Design the forearm of a posable toy robot, with a simple fixed claw at its end. The claw's centre should be 20 to 25 mm from the hinge.

The hinge pin belongs to the neighbouring elbow. Taking the pin's axis as datum, it is 2.3 mm in diameter with 5.2 mm of free length, between a flat 5 × 5 mm block and a 4.2 mm cap. The forearm has to snap on from the side, turn through more than 180° and stay put against 0.5 mN·m. That covers its own weight and about 2 g in the claw.

Children will take it off and put it back. Our moulds have two halves that open in a straight line, and no sliding cores. The kit needs two forearms; plan for 200,000 a year.

The pin enters through a 1.9 mm mouth and sits under two lips in the middle of a 5 mm wide clip. On each side of the lips, a strip 0.92 mm thick carries the pin on a small saddle. The seat is 0.11 mm tight, so the strips stay bent and their friction holds the pose. That is close to moulding scatter, so the mould must be tuned on first parts.

The lips' undersides would trap a plain core. A window through the clip's floor lets a straight blade form them from below, so no sliding core is needed. I mould it in ABS, which can snap repeatedly.

The barrel is 5.1 mm thick. Two pockets, open to the same side as the mouth, leave walls of about 1.3 mm and so avoid sink marks. The claw is a 3 mm wide ring centred 22.2 mm from the pin, 4.4 mm inside with a 3.2 mm mouth. The wrist's round boss reaches 1.4 mm into the ring, so the room left takes a round bar of 3.4 mm at most. It is rigid and holds light things by friction only.

CAD program (CadQuery, mm):

```python
"""Forearm. Clips on the elbow's pin along y and reaches along +x; the clip's mouth and the pockets open to +z."""

import math
import cadquery as cq

LEFT, RIGHT = -1, 1
DRAFT = 1
FOREARM_PRELOAD = 0.11
ARM_D = 5.1
JOINT_PIN_D = 2.3
JOINT_W = 5
FOREARM_MOUTH = 1.9
CLIP_WINDOW, CLIP_LIP_W, CLIP_STRIP_T = (-1.65, 2), 2.6, 0.92  # the forearm's spring strips, under the elbow's pin
FOREARM_POCKET_PITCH = 5.6
ARM_POCKET_W = 2.6
ARM_RIB = 1.1
FOREARM_BARREL, WRIST_X, CLAW_X, CLAW_R, CLAW_W = (5.5, 18.2), 20, 22.2, (2.2, 3.3), 3


def polar(radius, angle):
    return (radius * math.cos(math.radians(angle)), radius * math.sin(math.radians(angle)))


def oblong(x0, x1, y0, y1, z=0):
    return cq.Workplane("XY", origin=((x0 + x1) / 2, (y0 + y1) / 2, z)).rect(x1 - x0, y1 - y0)


def clip_slot(mouth, preload):
    """A C-clip's eye, tight on the joint pin, with its mouth toward +z."""
    corners = [(-mouth / 2, 0), (-mouth / 2, 1.5), (-1.5, 3), (1.5, 3), (mouth / 2, 1.5), (mouth / 2, 0)]
    eye = cq.Workplane("XZ").circle((JOINT_PIN_D - preload) / 2).extrude(JOINT_W / 2, both=True)
    return eye.union(cq.Workplane("XZ").polyline(corners).close().extrude(JOINT_W / 2, both=True))


def beside_lips(side):
    """The room over one spring strip; a saddle in its middle carries the pin."""
    (x0, x1), low, seat = CLIP_WINDOW, CLIP_STRIP_T - JOINT_W / 2, -JOINT_PIN_D / 2
    corners = [(x0, JOINT_W), (x0, low + 0.25), (x0 + 0.25, low), (-0.4, low), (-0.3, seat), (0.3, seat), (0.4, low), (x1 - 0.25, low), (x1, low + 0.25), (x1, JOINT_W)]
    return cq.Workplane("XZ", origin=(0, side * CLIP_LIP_W / 2, 0)).polyline(corners).close().extrude(-side * JOINT_W)


(x0, x1), r, w, preload = FOREARM_BARREL, ARM_D / 2, JOINT_W / 2, FOREARM_PRELOAD / 2

forearm = (
    cq.Workplane("XZ")
    .polyline([(-2.6, 0.5 - w), (-2.1, -w), (3.6, -w), (4.5, -1.6), (4.5, 1.6), (3.6, w), (-2, w), (-2.6, 1.9)])
    .close()
    .extrude(w, both=True)
)
barrel = (
    cq.Workplane("XY")
    .polyline([(4.5, 0), (4.5, 1.8), (x0, 1.8), (x0, r - 0.5), (x0 + 0.6, r), (x1 - 0.9, r), (x1, 1.5), (x1, 1.1), (WRIST_X, 1.1), (WRIST_X, 0)])
    .close()
    .revolve(360, (0, 0), (1, 0))
)
forearm = forearm.union(barrel).cut(clip_slot(FOREARM_MOUTH, FOREARM_PRELOAD))

for side in (LEFT, RIGHT):  # the lips stand only over the window; the two thin strips beside it are the clip's spring
    forearm = forearm.cut(beside_lips(side))
forearm = (
    forearm
    .cut(oblong(*CLIP_WINDOW, -CLIP_LIP_W / 2, CLIP_LIP_W / 2, -0.5).extrude(-w))
    .cut(oblong(preload - JOINT_PIN_D / 2, JOINT_PIN_D / 2 - preload, -CLIP_LIP_W / 2, CLIP_LIP_W / 2).extrude(-w))
    .cut(cq.Workplane("XY", origin=(2.9, 0, w)).slot2D(2.9, 1.1, 90).extrude(-3))
)

for k in range(2):
    start = x0 + ARM_RIB + k * FOREARM_POCKET_PITCH
    pocket = oblong(start, start + FOREARM_POCKET_PITCH - ARM_RIB, -ARM_POCKET_W / 2, ARM_POCKET_W / 2, r)
    forearm = forearm.cut(pocket.extrude(1.4 - ARM_D, taper=DRAFT))

claw = (
    cq.Sketch()
    .circle(CLAW_R[1])
    .circle(CLAW_R[0], mode="s")
    .polygon([(0, 0), polar(6, -42), polar(6, 42), (0, 0)], mode="s")
    .vertices()
    .fillet(0.4)
)
forearm = (
    forearm
    .union(cq.Workplane("XY", origin=(CLAW_X, 0, 0)).placeSketch(claw).extrude(CLAW_W / 2, both=True))
    .union(cq.Workplane("XY", origin=(WRIST_X, 0, 0)).circle(2.8 / 2).extrude(w, both=True))
)
for way in (-1, 1):
    forearm = forearm.cut(cq.Workplane("XY", origin=(WRIST_X, 0, way * w)).circle(1 / 2).extrude(-way * 1.2))

result = forearm
```
